Lower half of the case of a slide-in server power supply. Sizes in mm from its left outer face (x), the module's front (y) and the underside (z).

- Bay opening 56x41, stop at y 260; corner x<18, y>246 stays free.
- Board on seven M3 points, underside at z 5, x/y: 11.2/30.5, 46/45.5, 47.5/126, 28/251.5, 6.5/101, 14.2/175, 48.5/171.5.
- Latch strip inside left wall: 2.4 rivets at y/z 46/20, 66/20; catches pass out at y 5.5–13.5, z 10.1–15.1 and 24.9–29.9.
- Front panel: 2.4 rivets at y/z 9/6.8, 9/33.2 left; 21.7/14.3, 21.7/28 right.
- Lid: flush M3 screws at z 35.2, y 64, 236 left, 128.3, 168.2, 256 right; one beside the free corner, y/z 255/10.7; tab into floor at x 51.6, y 254–257.9; right skirt from y 28, lower edge at z 31.6; grille before the free corner, x 3.8–17.8, y 244.2–245, down to z 0.1.
- M3 earth stud, left, y/z 33/33.4.
- Pull 150 N, front panel to latch.
- Air enters behind, 45 °C.
- 200,000 yearly.

Everything hangs on this piece, and nothing may stand out of its sides. It is a U of galvanised steel, 0.8 thick, from a progressive die, with walls up to z 39.5.

Floor and right wall begin at y 17. The left wall runs on to y 0.4, because the catches and two of the front panel's rivets need sheet there. The slots leave each catch 1 mm at its ends and 0.6 above and below.

At the free corner the floor is cut away and a wall is folded up at x 19. It takes the lid's screw and has six vents, since air comes in at this end.

Screw heads 5.4 wide with a 120° cone sink 0.7 deep, just within the sheet. The earth stud sits in a dimple 0.7 deep, so its head stays inside the outline. The floor has seven 4.2 holes for clinched standoffs. The 150 N pull puts 75 N on each latch rivet.

CAD program (FreeCAD, mm):

```python
"""Base."""

import math

import FreeCAD as App
import Part
from FreeCAD import Vector

W, H, L = 55, 40, 260
T, R = 0.8, 1.0  # sheet, and the inside radius of its bends
BEND = T + R
RELIEF = 1.2
SEAM = 17  # where base and cover begin
WALL_H = 39.5
KEY_X, KEY_Y = 19, 245  # the rear left corner is cut away as a key
SCREW_Z = 35.2
LEFT_SCREWS = (64, 236)
RIGHT_SCREWS = (128.3, 168.2, 256)
M3 = 3
M3_CLEAR = 3.4
M3_HEAD = 5.4
SINK_ANGLE = 120
RIVET_HOLE = 2.5
RIVET_HEAD = 4.2
RIGHT_RIVETS = ((21.7, 14.3), (21.7, 28))
LEFT_RIVETS = ((9, 6.8), (9, 33.2))
EARTH_STUD, STUD_SEAT, STUD_SUNK = (33, 33.4), 6.4, 0.7  # the stud is clinched into a dimple
PEG, PEG_D, PEG_H = (30, 30.5), 2, 0.4  # half-shear under the cover's right skirt
SIGHT_Y, SIGHT_Z = 240, 6.3  # hole and slot at the right wall's rear end
STANDOFFS = ((11.2, 30.5), (46, 45.5), (47.5, 126), (28, 251.5), (6.5, 101), (14.2, 175), (48.5, 171.5))
STANDOFF_D = 4.2
GRILLE_W, GRILLE_H, GRILLE_WEB, GRILLE_TOP = (3.5, 4.7), 5, 0.8, 37  # vents; the key's wall has the wider ones
GRILLE_SCREW = (255, 10.7)
FLANGE_X = 51.6
TOE_Y = (254, 257.9)
VENT_R = 0.5
LEAF_RIVETS = (46, 66)
TOOTH_Y = (5.5, 13.5)
TOOTH_Z = (4.9, 9.9)
LATCH_PLAY = 0.7

X_AXIS, Y_AXIS = Vector(1, 0, 0), Vector(0, 1, 0)

# outsides of the walls, normals outward
LEFT_WALL = (0, -X_AXIS)
KEY_WALL = (KEY_X, -X_AXIS)
RIGHT_WALL = (W, X_AXIS)


def span(x0, x1, y0, y1, z0=0, z1=H):
    """A box from its six faces."""
    return Part.makeBox(x1 - x0, y1 - y0, z1 - z0, Vector(x0, y0, z0))


def edges_along(box, axis):
    return [e for e in box.Edges if e.Curve.Direction.cross(axis).Length < 1e-6]


def bent(box, radius, x_max=W):
    """Rounds the box's lower edges along Y, up to x_max."""
    edges = [
        e for e in edges_along(box, Y_AXIS)
        if e.CenterOfMass.z < BEND and e.CenterOfMass.x < x_max + 0.01
    ]
    return box.makeFillet(radius, edges)


def vent(x, y, z, width, height):
    """A rounded opening through a side wall, centred on y and z."""
    box = span(x, x + T, y - width / 2, y + width / 2, z - height / 2, z + height / 2)
    return box.makeFillet(VENT_R, edges_along(box, X_AXIS))


def countersinks(body, wall, places, hole, head):
    x, normal = wall
    depth = head / 2 / math.tan(math.radians(SINK_ANGLE / 2))
    tools = []
    for y, z in places:
        place = Vector(x, y, z)
        tools.append(Part.makeCylinder(hole / 2, T, place, -normal))
        tools.append(Part.makeCone(head / 2, 0, depth, place, -normal))
    return body.cut(tools)


# floor and side walls
body = bent(span(0, W, SEAM, L, 0, WALL_H), BEND).cut(
    bent(span(T, W - T, SEAM, L, T, WALL_H), R)
)

# the left wall runs on beside the nose
ear = span(0, T, 0.4, SEAM, BEND + 0.6, H - BEND + 0.2)
ear = ear.makeFillet(1, [e for e in edges_along(ear, X_AXIS) if e.CenterOfMass.y < 1])
body = body.fuse(ear)

# key
body = body.cut([
    span(0, KEY_X + BEND, KEY_Y, L),
    span(KEY_X, KEY_X + BEND + RELIEF, KEY_Y, KEY_Y + 1.5),
    # room for the lid's grille before the free corner, which this edge backs
    span(T + BEND + RELIEF - 0.2, KEY_X + BEND + RELIEF, KEY_Y - T - 0.3, KEY_Y),
    # slot for the lid's tab
    span(FLANGE_X - 0.75, FLANGE_X + 0.75, TOE_Y[0] - 0.4, TOE_Y[1] + 0.4),
])

# wall of the key
key_end = KEY_X + BEND + 1
key_top = H - T - 0.2
key_wall = bent(span(KEY_X, key_end, KEY_Y + 1.5, L, 0, key_top), BEND, KEY_X + BEND).cut(
    bent(span(KEY_X + T, key_end, KEY_Y + 1.5, L, T, key_top), R, KEY_X + BEND)
)
body = body.fuse(key_wall)

grille_y = (KEY_Y + 1.5 + L) / 2
grille_z = GRILLE_TOP + GRILLE_WEB / 2 - 3 * (GRILLE_H + GRILLE_WEB) / 2
grille = [
    vent(
        KEY_X,
        grille_y + i * (GRILLE_W[1] + GRILLE_WEB),
        grille_z + j * (GRILLE_H + GRILLE_WEB),
        GRILLE_W[1],
        GRILLE_H,
    )
    for i in (-0.5, 0.5)
    for j in (-1, 0, 1)
]
body = body.cut(grille)

# slots for the latch's teeth
teeth = [
    vent(
        0,
        sum(TOOTH_Y) / 2,
        H / 2 + side * sum(TOOTH_Z) / 2,
        TOOTH_Y[1] - TOOTH_Y[0] + 2,
        TOOTH_Z[1] - TOOTH_Z[0] + 2 * LATCH_PLAY - 0.2,
    )
    for side in (-1, 1)
]
body = body.cut(teeth)

sight_y = SIGHT_Y - 1
a = Vector(W, sight_y - 1.5, SIGHT_Z - 1.5)
b = Vector(W, sight_y + 1.5, SIGHT_Z - 1.5)
c = Vector(W, sight_y + 1.5, SIGHT_Z + 1.5)
d = Vector(W, sight_y - 1.5, SIGHT_Z + 1.5)
outline = Part.Wire([
    Part.LineSegment(a, b).toShape(),
    Part.Arc(b, Vector(W, sight_y + 3, SIGHT_Z), c).toShape(),
    Part.LineSegment(c, d).toShape(),
    Part.Arc(d, Vector(W, sight_y - 3, SIGHT_Z), a).toShape(),
])
sight = Part.Face(outline).extrude(Vector(-BEND - 0.6, 0, 0))
notch = span(W - BEND - 0.6, W, SIGHT_Y - 4, SIGHT_Y + 4, 0, BEND + 0.6)
body = body.cut([sight, notch])

body = body.cut([Part.makeCylinder(STANDOFF_D / 2, T, Vector(x, y, 0)) for x, y in STANDOFFS])

peg = Part.makeCylinder(PEG_D / 2, T + PEG_H, Vector(W, *PEG), -X_AXIS)
peg_recess = Part.makeCylinder(PEG_D / 2, PEG_H, Vector(W, *PEG), -X_AXIS)
body = body.fuse(peg).cut(peg_recess)

# dimple and hole of the earth stud
dimple = Part.makeCone(
    STUD_SEAT / 2 + STUD_SUNK,
    STUD_SEAT / 2,
    STUD_SUNK,
    Vector(0, *EARTH_STUD),
    X_AXIS,
)
stud_hole = Part.makeCylinder(M3 / 2, STUD_SUNK + T, Vector(0, *EARTH_STUD), X_AXIS)
body = body.fuse(dimple.translated(Vector(T, 0, 0))).cut(dimple).cut(stud_hole)

# side screws
body = countersinks(body, LEFT_WALL, [(y, SCREW_Z) for y in LEFT_SCREWS], M3_CLEAR, M3_HEAD)
body = countersinks(body, KEY_WALL, [GRILLE_SCREW], M3_CLEAR, M3_HEAD)
body = countersinks(body, RIGHT_WALL, [(y, SCREW_Z) for y in RIGHT_SCREWS], M3_CLEAR, M3_HEAD)

# rivets of the nose and the latch
left_rivets = list(LEFT_RIVETS) + [(y, H / 2) for y in LEAF_RIVETS]
body = countersinks(body, LEFT_WALL, left_rivets, RIVET_HOLE, RIVET_HEAD)
body = countersinks(body, RIGHT_WALL, RIGHT_RIVETS, RIVET_HOLE, RIVET_HEAD)

result = body.removeSplitter()
Part.show(result)
```
